In a servo motor's spring-applied holding brake, a friction disc is squeezed between a moving armature and a fixed plate. This is the fixed plate. Sizes are from its friction face and the shaft axis.

- The disc presses on it with 510 N, on a ring from 60 to 70 mm diameter. At slip the plate takes 4.6 Nm.
- The disc's boss, 42 mm across, passes through the plate and turns at up to 6,000 rpm.
- Three spacers, 5.5 mm across, carry the plate on a 77 mm circle at 115°, 235° and 355°. Behind them the brake body has M3 threads.
- The magnet lifts the armature across only 0.2 mm when new, so the plate must hardly bend.
- Potting resin begins 3.8 mm in front of the friction face.
- The housing bore is 91 mm. Between 25° and 85°, winding leads need the space outside 40 mm radius.
- Dry, up to 120 °C. 20,000 a year.

Any bend under the 510 N adds to the gap that the magnet must lift across. Stiffness grows with the cube of thickness, so the plate takes most of the 3.8 mm in front of the disc: it is 2.8 mm thick and leaves 1 mm to the resin. No screw head may stand out there, so the three M3 screws are countersunk.

It is blanked from 3 mm DC01 sheet and ground on both faces, which makes the friction face flat. The holes are drilled and countersunk afterwards, and the plate is blackened.

The round part is 78 mm across, which keeps the lane for the winding leads open. The countersinks reach 41.9 mm radius and would break through that rim, so each screw gets an ear 11 mm wide, blended in with 6 mm radii. The ears end at 44 mm radius, 1.5 mm from the housing. The 44 mm bore clears the turning boss by 1 mm all round.

The part in CadQuery (millimetres):

```python
"""Counterplate. Z = 0 is the countersunk face; the friction face is at Z = 2.8 and looks toward +Z."""

from math import cos, hypot, radians, sin
import cadquery as cq

BRAKE_PCD = 77
CHANNEL_ANGLE = 55
COUNTER_T = 2.8
COUNTER_D = 78
EAR_W = 11
COUNTER_BORE = 44


def turn(point, angle):
    a = radians(angle)
    return point[0] * cos(a) - point[1] * sin(a), point[0] * sin(a) + point[1] * cos(a)


def circle_of(radius, count, start=0):
    return [turn((radius, 0), start + k * 360 / count) for k in range(count)]


SPACER_ANGLE = CHANNEL_ANGLE + 60
SPACERS = circle_of(BRAKE_PCD / 2, 3, SPACER_ANGLE)

ears = cq.Workplane("XY").pushPoints(SPACERS).circle(EAR_W / 2).extrude(COUNTER_T)
bore = cq.Workplane("XY").circle(COUNTER_BORE / 2).extrude(COUNTER_T)

plate = (
    cq.Workplane("XY")
    .circle(COUNTER_D / 2)
    .extrude(COUNTER_T)
    .union(ears)
    .edges("|Z")
    .filter(lambda e: abs(hypot(e.Center().x, e.Center().y) - COUNTER_D / 2) < 0.01)
    .fillet(6)
    .cut(bore)
)

# Countersunk from below; y is reversed on the downward-facing workplane
underside = cq.Workplane(cq.Plane(origin=(0, 0, 0), xDir=(1, 0, 0), normal=(0, 0, -1)))
plate = (
    plate.copyWorkplane(underside)
    .pushPoints([(x, -y) for x, y in SPACERS])
    .cskHole(2 * 1.7, 2 * 3.4, 90)
)

result = plate
```
